Inside each pole of a 6 A breaker, the handle's push has to reach the contact lever through a link that carries 9 N and can slip away when the breaker trips. In mm up and forward from the handle's pin, with the handle on, the link turns in a 1.6 mm cross hole of the handle at (-5.58, -1.60), and its other end, centred at (-12.81, -7.45), bears in a 1.7 wide slot of the lever. Across the pole, from its middle plane, the handle reaches from -3.8 to 3.8, the lever's plate from 1.1 to 3.4, and the latch's prop, which must support the same end of the link with 4 N, from -4.6 to 0.9; the case's wall is at 7.5, and 3,000 links are needed a year.

Both ends of the link are pivots that lie across the pole, so a staple of round wire gives link and pins in one piece. The two centres are √(7.23² + 5.85²) = 9.3 mm apart, which sets the distance between the legs. Wire of 1.5 mm runs in the handle's hole with 0.1 mm of play. The legs reach to -3.5 mm, past the lever and over 4.4 mm of the prop, but 0.3 mm short of the handle's far face. Their bends begin at 4.3 mm, outside handle and lever, so only straight wire turns in the bearings. The back stands at 6.3 mm and clears the case's wall by 0.45 mm. The lever's plate loads its leg 4 mm from the back, and the prop loads the same leg, nearly at right angles to that, at most 9.8 mm from the back: √((9 x 4)² + (4 x 9.8)²) / 0.33 = 161 MPa, still below the 205 MPa that even soft 304 stands. Stainless wire needs no plating, which would take up the play. Bending needs no tool of its own.

CAD program (FreeCAD, mm):

```python
"""Toggle link.

The origin is the middle of the pole on the axis of the handle's cross hole, not the handle's pin;
x runs across the pole, and y along the link toward the lever.
"""

import math

import FreeCAD as App
import Part
from FreeCAD import Vector

LINK_L = 9.3
LINK_WIRE = 1.5
LINK_BEND = 2
LINK_X = (-3.5, 6.3)


def bent_wire(points, d, r):
    """Round wire along the given corners, bent to a radius r."""
    points = [Vector(*p) for p in points]
    edges = []
    start = points[0]
    for before, corner, after in zip(points, points[1:], points[2:]):
        u = (before - corner).normalize()
        v = (after - corner).normalize()
        half = u.getAngle(v) / 2
        setback = r / math.tan(half)
        bend_start = corner + u * setback
        bend_mid = corner + (u + v).normalize() * (r / math.sin(half) - r)
        bend_end = corner + v * setback
        edges.append(Part.LineSegment(start, bend_start).toShape())
        edges.append(Part.Arc(bend_start, bend_mid, bend_end).toShape())
        start = bend_end
    edges.append(Part.LineSegment(start, points[-1]).toShape())
    path = Part.Wire(edges)

    profile = Part.Wire(Part.Circle(points[0], points[1] - points[0], d / 2).toShape())
    return path.makePipeShell([profile], True, False)


def make_toggle_link():
    tip, back = LINK_X
    return bent_wire([(tip, 0, 0), (back, 0, 0), (back, LINK_L, 0), (tip, LINK_L, 0)], LINK_WIRE, LINK_BEND)


result = make_toggle_link()
Part.show(result)
```
